A ceramic window, 326 across, lies in a seat of 328 in the top of a plasma source. On its rim is a soft ring, 300 to 326 across, level with the source's top face. Something must hold it down on its O-ring whenever the chamber is at room pressure; under vacuum the air does that.

From the source's axis and top face: eight M5 threads at (±158, ±80) and (±80, ±158). Hood walls stand 172 from the axis on all four sides, and hood posts of 14 at (±164.5, ±164.5). Four screws in counterbores of 15 at (±150, ±150) must stay reachable. An RF coil works in the middle, and its earth strap is screwed down on this part, on two of the threads. A live screw head hangs at (-137, 80), 24 up, and needs 10 of air. 30 a year.

A flat ring is enough, since it never carries the vacuum load. It is cut by laser from 6 mm 5052 sheet and needs no bending. It stays bare, because the coil's return strap is earthed on it and an anodic coat would insulate the strap.

The bore of 300 matches the soft ring, so that ring is covered over its whole width. Outside, the shape is a circle of 374 trimmed to 340 across the flats. The flats clear the hood walls by 2. The circle cuts off the corners, which frees the posts and leaves the four sunk screws open to a key.

Eight holes of 5.5 take M5 cap screws. The head nearest the live screw ends 11 above the source, which leaves 13 between them.

The model, in OpenSCAD:

```openscad
// Window clamp.

$fn = 360;
eps = 0.01;

function corners(x, y) = [[-x, -y], [x, -y], [x, y], [-x, y]];

CLEARANCE = 5.5;  // M5
SOURCE_BORE = 300;
COIL_R = 80;
CLAMP_T = 6;
CLAMP_REACH = 158;
CLAMP_D = 374;
CLAMP_FLATS = 340;
CLAMP_SCREWS = concat(corners(CLAMP_REACH, COIL_R), corners(COIL_R, CLAMP_REACH));

module drill(points, d, depth) {
    for (p = points)
        translate([p[0], p[1], -eps])
            cylinder(d = d, h = depth + 2 * eps);
}

module clamp() {
    difference() {
        linear_extrude(CLAMP_T)
            difference() {
                intersection() {
                    circle(d = CLAMP_D);
                    square(CLAMP_FLATS, center = true);
                }
                circle(d = SOURCE_BORE);
            }
        drill(CLAMP_SCREWS, CLEARANCE, CLAMP_T);
    }
}

clamp();
```
